Inside the radome of an unmanned aircraft, a flat satellite antenna needs a level seat. The origin is the radome's middle at the height of its seam. The lower shell is half an ellipsoid, 570 mm wide, 700 long and 121 deep outside, with a 1.6 mm wall. The antenna weighs 1.3 kg and is 340 mm across, with M4 threads in its underside on a 180 mm square; that face lies 8 mm below the seam. Its cables rise at 152 mm to each side, 53 mm ahead of the middle. A lip inside the front of the shell reaches back to 270 mm ahead. Manoeuvres reach 4 g. One per aircraft, 20 a year.

At 4 g the antenna pulls with only 1.3 × 9.81 × 4 = 51 N, so low mass and a good bond to the thin shell decide the design. I laser cut the shelf from 4 mm plywood.

Its edge follows the inside of the shell with 0.15 mm for glue, sized at the shelf's lower face, where the shell is narrower. Bonded all along that edge, it also stiffens the shell just under the seam. The front is cut off straight at 256 mm ahead of the middle, 14 mm clear of the lip.

Five windows with large corner radii take out about 40% of the area and leave a frame that joins the four 4.5 mm screw holes to the rim. The two side windows, 110 × 210 mm, lie over the places where the cables rise, so they need no holes of their own.

The part in build123d (millimetres):

```python
"""Radome shelf. The origin is the radome's middle at the shelf's upper face, 8 mm below the seam; y runs aft and z up."""

import math
from build123d import *

BOND = 0.15  # glue line
PLY_THIN = 4
RADOME_HALF_WIDTH = 285
RADOME_HALF_LENGTH = 350
RADOME_DEPTH = 121
CHIN_SEAM = -286
RADOME_WALL = 1.6
RADOME_SHELF_Z = -8
ANTENNA_SCREWS = 180


def corners(width, length):
    return [(x * width / 2, y * length / 2) for x in (-1, 1) for y in (-1, 1)]


def holes(d, spots):
    """Holes in the sketch that is being drawn."""
    with Locations(*spots):
        Circle(d / 2, mode=Mode.SUBTRACT)


def window(width, height, radius, spots):
    with Locations(*spots):
        RectangleRounded(width, height, radius, mode=Mode.SUBTRACT)


share = math.sqrt(1 - ((RADOME_SHELF_Z - PLY_THIN) / (RADOME_DEPTH - RADOME_WALL)) ** 2)
with BuildPart() as shelf:
    with BuildSketch():
        Ellipse((RADOME_HALF_WIDTH - RADOME_WALL) * share - BOND, (RADOME_HALF_LENGTH - RADOME_WALL) * share - BOND)
        with Locations((0, CHIN_SEAM - 30)):
            Rectangle(600, 120, mode=Mode.SUBTRACT)
        window(110, 210, 45, [(-192, 0), (192, 0)])
        window(210, 120, 50, [(0, 240)])
        window(230, 80, 35, [(0, -180)])
        window(140, 220, 50, [(0, 0)])
        holes(4.5, corners(ANTENNA_SCREWS, ANTENNA_SCREWS))
    extrude(amount=-PLY_THIN)

result = shelf.part
```
